On the torch carriage of a plasma cutting table, a belt reducer stands on a flat deck under a hood. Hands and loose cables must be kept from the belt. This guard covers the near half; a separate one covers the far half, from 0.5 mm beyond the middle line.

Datum: deck top, middle line, and the carriage's back face. In mm:

- Belt: reaches 64.8 to the near side, 97 back.
- Motor plate's screw heads: up to 107 high, 54 to the near side.
- Drive motor: 80 square, centred 208 back, rises through the guard.
- Lifter motor: hangs to 118 above the deck.
- Sensor nut on the deck: 135 back, its corners turn to within 74.6 of the middle line.
- Carriage at 0 and the hood's back at 258 close the ends.
- Deck: 20 thick aluminium, may be tapped, 112 wide on this side.

It comes off whenever the belt is tensioned. 40 a year.

The guard is a top and a side wall, folded from 1.5 mm galvanised sheet, which needs no painting.

The wall has a narrow lane between belt and sensor. Its inside is 70.5 mm from the middle line, 5.7 mm off the belt; its outside is at 72 mm, 2.6 mm off the sensor's nut. The top's outer face is 114 mm above the deck. That clears the screw heads by more than 5 mm and the lifter motor by 4 mm.

It runs from 3 to 255 mm behind the carriage, so carriage and hood close the ends with 3 mm gaps. The top stops 0.5 mm short of the middle line. A notch, 92 mm long and 45 mm wide from that line, passes the drive motor with about 5 mm of clearance.

Two 20 mm feet turn outward, 42 and 235 mm back, each for an M5 screw. With the hood off, and screws and sensor out, the guard slides sideways from under the lifter motor.

The part in CadQuery (millimetres):

```python
"""Reducer guard near."""

import cadquery as cq

CLEAR = {3: 3.4, 4: 4.5, 5: 5.5, 6: 6.6, 8: 9, 10: 11, 12: 13.5, 16: 17.5, 24: 26}
Y_GUARD_X, Y_GUARD_Y, Y_GUARD_Z, Y_GUARD_T, Y_GUARD_FOOT = (3, 255), 72, (8, 114), 1.5, 20  # one half of the reducer's guard
Y_GUARD_NOTCH, NOTCH_R = (92, 90), 6  # round the motor
Y_GUARD_HOLES = [(x, Y_GUARD_Y + 12) for x in (42, 235)]


def folded(outline, outer, inner, t, x0, x1):
    """Sheet bent once along X: outer and inner are the (y, z) corners of the bend."""
    middle = (x0 + x1) / 2
    return (
        cq.Workplane("YZ", origin=(x0, 0, 0))
        .polyline(outline)
        .close()
        .extrude(x1 - x0)
        .edges(cq.selectors.NearestToPointSelector((middle, *outer)))
        .fillet(2 * t)
        .edges(cq.selectors.NearestToPointSelector((middle, *inner)))
        .fillet(t)
    )


def make_reducer_guard_far():
    """Keeps hands and cables from the Y belt; the carriage and the hood's back close its ends."""
    t, (hem, top), (front, back) = Y_GUARD_T, Y_GUARD_Z, Y_GUARD_X
    outside, inside = Y_GUARD_Y, Y_GUARD_Y - t

    guard = folded(
        [(0.5, top), (outside, top), (outside, hem), (inside, hem), (inside, top - t), (0.5, top - t)],
        (outside, top),
        (inside, top - t),
        t,
        front,
        back,
    )

    toe = Y_GUARD_Y + Y_GUARD_FOOT
    for x, _ in Y_GUARD_HOLES:
        foot = folded(
            [(inside, hem), (inside, 0), (toe, 0), (toe, t), (outside, t), (outside, hem)],
            (inside, 0),
            (outside, t),
            t,
            x - Y_GUARD_FOOT / 2,
            x + Y_GUARD_FOOT / 2,
        )
        guard = guard.union(foot)

    notch = (
        cq.Workplane("XY", origin=(back, 0, top - t))
        .rect(2 * Y_GUARD_NOTCH[0], Y_GUARD_NOTCH[1])
        .extrude(t)
        .edges("|Z")
        .fillet(NOTCH_R)
    )
    screw_holes = cq.Workplane("XY").pushPoints(Y_GUARD_HOLES).circle(CLEAR[5] / 2).extrude(t)
    return guard.cut(notch).cut(screw_holes)


result = make_reducer_guard_far().mirror("XZ")
```
